As the liquid in a mist basin falls, a float must push open the valve of the tank above. This lever joins the two.

Datum: the axis of a fixed 4 mm pin, x toward the valve, y up.

- The pin sits in a fork 10.6 mm wide. The fork's flat floor, 6.6 mm below the axis and 20 mm long, must stop the lever at 9 degrees either way.
- Valve stem: 2.5 mm thick, at x = 20. Shut, its tip is at y = 12, inside a hexagon socket 22 mm across flats. It needs 3 mm of lift and 0.7 N.
- Float: 60 mm across, 33 g, with an M4 thread in its top. With the lever level, the top lies at x = −68, y = −12. The screw is M4 × 16.
- Always wet with disinfectant.

One per robot, 600 a year.

The whole shape lies in one plane, so I rout it from 10 mm polyethylene sheet, which the disinfectant does not attack. It has 0.3 mm a side in the fork, and a 4.2 mm hole runs freely on the pin.

The arms give 68 to 20. Hanging free, the float's 0.32 N becomes 1.1 N at the stem, against the 0.7 N needed.

On the valve's side a finger rises to y = 12 and just meets the closed stem. It is 11 mm long, so it fits the hexagon socket. At 9 degrees it lifts the stem by 3.5 mm. The beam is 10 mm high, so its underside lies 5 mm below the pin and lands on the fork's floor at that angle.

On the float's side the beam steps down to y = −12 and ends in a pad 8 mm thick, which leaves 8 mm of the screw for the float.

The model, in CadQuery:

```python
"""Float lever. About its pin, with X toward the valve and Y up: as the float sinks, the finger lifts the tank's poppet."""

import cadquery as cq

CLEAR = {3: 3.4, 4: 4.5, 5: 5.5, 6: 6.6, 10: 10.5}  # clearance holes, ISO 273
TANK_Z = 420
LIQUID_Z = 369
PIVOT_Z = 409
VALVE_ARM = 20
FLOAT_ARM = 68
LEVER_T = 10
LEVER_H = 10
PIN_D = 4
FLOAT_H = 36
FLOAT_DIP = 8
POPPET_TIP = 1


def outline(corners, thickness):
    """A plate on the XY plane from its corners (x, y) or (x, y, radius)."""
    plate = cq.Workplane("XY").polyline([c[:2] for c in corners]).close().extrude(thickness)
    for corner in corners:
        if len(corner) > 2:
            x, y, radius = corner
            plate = plate.edges(cq.selectors.NearestToPointSelector((x, y, thickness / 2))).fillet(radius)
    return plate


FLOAT_TOP, LEVER_END_H, LEVER_HOLE, FINGER_H = LIQUID_Z - FLOAT_DIP + FLOAT_H - PIVOT_Z, 8, PIN_D + 0.2, TANK_Z + POPPET_TIP - PIVOT_Z

half, end, knee, top = LEVER_H / 2, -FLOAT_ARM - 7, 10 - FLOAT_ARM, FLOAT_TOP + LEVER_END_H
lever = outline([(VALVE_ARM + 6, -half, 3), (VALVE_ARM + 6, FINGER_H, 1), (VALVE_ARM - 5, FINGER_H, 1), (VALVE_ARM - 5, half, 4), (-14, half, 10), (knee, top, 10),
                 (end, top, 2), (end, FLOAT_TOP), (knee, FLOAT_TOP, 10), (-14, -half, 10)], LEVER_T)
lever = lever.faces(">Z").workplane(origin=(0, 0, 0)).hole(LEVER_HOLE)
lever = lever.cut(cq.Workplane("XZ", origin=(-FLOAT_ARM, top, LEVER_T / 2)).circle(CLEAR[4] / 2).extrude(LEVER_END_H))

result = lever
```
